A fixed portal carries the milling head of a compact CNC mill across a table that runs beneath it. Datum: machine centre line, the plane of the rail seats (y to the rear), the top of the bed's pads.
- Bed: M12 screws from below at x ±331, y 30, 85 and 140; 10 mm dowels at x ±331, y 57.
- Two size 20 rails, 760 mm long, at z 317 and 497, true within 0.01 mm.
- Screw axis at y 6, z 407. Its housing (x 229 to 301) and end block (x -393 to -377), both 64 mm wide, stand on a face at y 38.
- A cable trough over the beam: M5 screws from the front at x ±250, z 533.
- Passing beneath: a table 530 mm wide, hoses out to x 291, and work up to z 257.
- Loads: a 34 kg head; 160 N at the tool, 183 mm in front of the seats and as low as z 83; 2,150 N along x.
- Side walls at x ±400, rear wall at y 348.
- 300 a year.

The tool's 160 N acts 324 mm below the middle of the rails and twists the beam with 52 N m. Strength is no issue, but stiffness and damping are, so this is a sand casting in grey iron.

The beam is 786 mm wide and 270 mm high. Its underside is at z 282, 25 mm above the tallest work. The legs are solid, 58 x 160 mm, and leave a 604 mm opening for table and hoses.

Four pockets from the rear lighten the beam and leave 16 mm ribs between them. The wall stays 26 mm thick behind the screw. The cast sides have draft away from one parting plane.

The rails lie in 2 mm deep grooves on raised pads, and the drive in a register 64.1 mm wide, so the ground faces are small. One dowel has a round hole and the other a slot along x. The second then locates only front to back, and the pair can't bind.

The model, in FreeCAD:

```python
"""Portal. The origin is on the floor at the machine's front: the rail seats lie at y = 793, and the top of the bed's pads at z = 833."""

import math
import FreeCAD as App
import Part
from FreeCAD import Vector

RIGHT = Vector(1, 0, 0)
BACK = Vector(0, 1, 0)
UP = Vector(0, 0, 1)


def grid(xs, ys, zs):
    """Every point with one of these x, y and z."""
    listed = lambda v: v if isinstance(v, (list, tuple, range)) else [v]
    return [Vector(x, y, z) for x in listed(xs) for y in listed(ys) for z in listed(zs)]


def pair(half, middle=0):
    return (middle - half, middle + half)


def row(count, pitch, middle=0):
    return [middle + (k - (count - 1) / 2) * pitch for k in range(count)]


def shifted(points, way, by):
    return [p + way * by for p in points]


def tan(degrees):
    return math.tan(math.radians(degrees))


PITCH = {3: 0.5, 4: 0.7, 5: 0.8, 6: 1, 8: 1.25, 10: 1.5, 12: 1.75, 16: 2}
TAP_DRILL = {3: 2.5, 4: 3.3, 5: 4.2, 6: 5, 8: 6.8, 10: 8.5, 12: 10.2, 16: 14}
DEPTH = 1290
SHEET = 2
LEG_Z = (62, 677)
PLATE = 12
RAIL_PITCH = 60
BLOCK_SIZE = (77.5, 44, 30)
RAIL_GROOVE, RAIL_SINK = 20.1, 2
X_RAIL_HOLES = 13
SEAT_HEIGHT = 38
REGISTER = 64.1
REGISTER_DEPTH = 4
HOUSING_SCREWS = grid((22, 48), pair(25), 28)
END_BLOCK = 16
NUT_HOUSING = (36, 56)
BUFFER = 22
X_RANGE = (-160, 360)
X_TRAVEL = X_RANGE[1] - X_RANGE[0]
OVERRUN = 3  # from each limit to its buffers
SHIM = 1
BED_LOW = LEG_Z[1] + PLATE + SHIM
BED_PADS = 833
DRAFT, STOCK, CAST_CHANNEL, CLAMP_HOLE = 1.5, 3, 88, 9
RAIL_PAD = 40
PORTAL_BOLTS, PORTAL_DOWELS = grid(pair(331), (823, 878, 933), BED_LOW + 45), grid(pair(331), 850, BED_PADS)
DOWEL_SLOT, DOWEL_SLOT_END = (14, 10.05), BED_PADS + 18
PORTAL_LEG, BEAM_HALF, BEAM_Z, PORTAL_REAR = (302, 360), 393, (1115, 1385), 958
X_SCREW_Z, X_RAIL_SPREAD = 1240, 90
HEAD_X = -100
SPINDLE_Y = 610
SLIDE_FACE = SPINDLE_Y + 45
SLIDE_THICK = 20
Z_SEAT = SLIDE_FACE + SLIDE_THICK + BLOCK_SIZE[2]
Z_FLOOR = Z_SEAT + SEAT_HEIGHT
CARRIAGE_BACK = Z_FLOOR + 20
X_SEAT = CARRIAGE_BACK + BLOCK_SIZE[2]
X_FLOOR = X_SEAT + SEAT_HEIGHT
PORTAL_FRONT = X_SEAT + 5
PORTAL_CLAMPS = grid(pair(276), PORTAL_FRONT, pair(55, X_SCREW_Z))  # hold the casting while it is machined
X_NUT_OFFSET = -74
TROUGH_SCREWS = grid(pair(250), X_SEAT - RAIL_SINK - SHEET, 1366)
REACH = OVERRUN + BUFFER + NUT_HOUSING[0] / 2 if NUT_HOUSING[0] == 56 else OVERRUN + BUFFER + NUT_HOUSING[0] / 2
X_DRIVE = App.Placement(Vector(HEAD_X + X_NUT_OFFSET + X_RANGE[1] + REACH, X_FLOOR, X_SCREW_Z), App.Rotation(RIGHT, 90))


def placed(place, points):
    return [place.multVec(p) for p in points]


def end_along():
    """The end block's inner face, along its drive."""
    return -2 * REACH - X_TRAVEL


def rail_holes(height):
    along = row(X_RAIL_HOLES, RAIL_PITCH, -X_DRIVE.Base.x)
    return placed(X_DRIVE, grid(along, pair(X_RAIL_SPREAD), height))


def drive_holes(height):
    ends = grid(end_along() - END_BLOCK / 2, pair(HOUSING_SCREWS[1].y), height)
    return placed(X_DRIVE, [Vector(p.x, p.y, height) for p in HOUSING_SCREWS] + ends)


def outline(corners, z, inset=0):
    """A wire through counter-clockwise corners (u, v), or (u, v, radius) where they are rounded, moved inwards by the inset."""
    points, spans = [Vector(c[0], c[1], z) for c in corners], []
    for k, corner in enumerate(corners):
        before = (points[k] - points[k - 1]).normalize()
        after = (points[(k + 1) % len(points)] - points[k]).normalize()
        here = points[k] + UP.cross(before + after) * (inset / (1 + before.dot(after)))
        if len(corner) > 2:
            radius = corner[2] - inset if before.cross(after).z > 0 else corner[2] + inset
            half = before.getAngle(after) / 2
            run, rise = radius * math.tan(half), radius / math.cos(half) - radius
            spans.append((here - before * run, here + (after - before).normalize() * rise, here + after * run))
        else:
            spans.append((here, None, here))
    edges = []
    for (start, middle, end), following in zip(spans, spans[1:] + spans[:1]):
        if middle is not None:
            edges.append(Part.Arc(start, middle, end).toShape())
        edges.append(Part.LineSegment(end, following[0]).toShape())
    return Part.Wire(edges)


def rectangle(us, vs, radius):
    return [(us[0], vs[0], radius), (us[1], vs[0], radius), (us[1], vs[1], radius), (us[0], vs[1], radius)]


def symmetric(right_half):
    return [*right_half, *[(-c[0], *c[1:]) for c in reversed(right_half)]]


def drafted(span, corners, draft=DRAFT):
    """A prism along y with a foundry's draft: it narrows from the first end of its span to the second. Its corners are (x, z)."""
    inset = abs(span[1] - span[0]) * tan(draft)
    solid = Part.makeLoft([outline(corners, -span[0]), outline(corners, -span[1], inset)], True, True)
    solid.rotate(Vector(0, 0, 0), RIGHT, 90)
    return solid


def blend_pads(casting, level, radius=2):
    """Rounds the inside corners where pads rise from a face."""
    deck = [f for f in casting.Faces if f.BoundBox.YLength < 0.01 and abs(f.CenterOfMass.y - level) < 0.01]
    edges = [e for f in deck for w in f.Wires if not w.isSame(f.OuterWire) for e in w.Edges]
    return casting.makeFillet(radius, edges)


def cast_pocket(span, corners, radius=6):
    """A pocket from its mouth to its floor, with draft and a rounded floor."""
    sand = drafted(span, corners, 2)
    return sand.makeFillet(radius, [e for e in sand.Edges if abs(e.CenterOfMass.y - span[1]) < 0.01])


def block(xs, ys, zs):
    return Part.makeBox(xs[1] - xs[0], ys[1] - ys[0], zs[1] - zs[0], Vector(xs[0], ys[0], zs[0]))


def holes(part, points, way, diameter, depth):
    return part.cut([Part.makeCylinder(diameter / 2, depth, p, way) for p in points])


def tapped(part, points, way, size, depth):
    """Blind threads, with the tap drill's hole three pitches deeper."""
    part = holes(part, points, way, size, depth)
    return holes(part, points, way, TAP_DRILL[size], depth + math.ceil(3 * PITCH[size]))


def portal_casting():
    (inner, outer), (low, top), foot = PORTAL_LEG, BEAM_Z, BED_PADS - 2 * STOCK
    arch = symmetric([(inner, low, 24), (inner, foot), (outer, foot), (outer, low - 30, 12), (BEAM_HALF, low, 8), (BEAM_HALF, top, 10)])
    bays = [pair(84, x) for x in row(4, 184)]
    casting = drafted((X_FLOOR, PORTAL_FRONT), arch).fuse(drafted((X_FLOOR, PORTAL_REAR), arch)).removeSplitter()
    for pad in (pair(RAIL_PAD / 2, X_SCREW_Z - X_RAIL_SPREAD), (X_SCREW_Z + X_RAIL_SPREAD - RAIL_PAD / 2, top - 5)):
        casting = casting.fuse(drafted((PORTAL_FRONT, X_SEAT - RAIL_SINK), rectangle(pair(BEAM_HALF - 3), pad, 5), 3))
    casting = blend_pads(casting.removeSplitter(), PORTAL_FRONT)
    casting = casting.cut(cast_pocket((X_SEAT - 8, X_FLOOR - REGISTER_DEPTH), rectangle(pair(BEAM_HALF + 30), pair(CAST_CHANNEL / 2, X_SCREW_Z), 14)))
    for bay in bays:
        casting = casting.cut(cast_pocket((PORTAL_REAR + 1, X_FLOOR + 26), rectangle(bay, (low + 19, top - 19), 14)))
        for strip in ((low + 29, X_SCREW_Z - 62), (X_SCREW_Z + 62, top - 29)):
            casting = casting.cut(cast_pocket((X_FLOOR + 27, X_FLOOR + 2), rectangle((bay[0] + 11, bay[1] - 11), strip, 12)))
    return casting.cut(block(pair(BEAM_HALF), (0, DEPTH), (foot - 1, BED_PADS)))


portal = portal_casting()
portal = portal.cut(block(pair(BEAM_HALF + 1), (X_FLOOR - 10, X_FLOOR), pair(REGISTER / 2, X_SCREW_Z)))
for z in pair(X_RAIL_SPREAD, X_SCREW_Z):
    portal = portal.cut(block(pair(BEAM_HALF), (X_SEAT - RAIL_SINK, X_SEAT), pair(RAIL_GROOVE / 2, z)))
portal = tapped(portal, rail_holes(SEAT_HEIGHT), BACK, 5, 13)
portal = tapped(portal, drive_holes(0), BACK, 6, 14)
portal = tapped(portal, shifted(TROUGH_SCREWS, BACK, SHEET), BACK, 5, 10)
portal = tapped(portal, [Vector(p.x, p.y, BED_PADS) for p in PORTAL_BOLTS], UP, 12, 26)
portal = holes(portal, PORTAL_DOWELS[:1], UP, 10, 22)
slot = rectangle(pair(DOWEL_SLOT[0] / 2, PORTAL_DOWELS[1].x), pair(DOWEL_SLOT[1] / 2, PORTAL_DOWELS[1].y), 4.5)
portal = portal.cut(Part.Face(outline(slot, BED_PADS)).extrude(UP * (DOWEL_SLOT_END - BED_PADS)))
portal = holes(portal, PORTAL_CLAMPS, BACK, CLAMP_HOLE, X_FLOOR - PORTAL_FRONT + 27)

result = portal.removeSplitter()
Part.show(result)
```
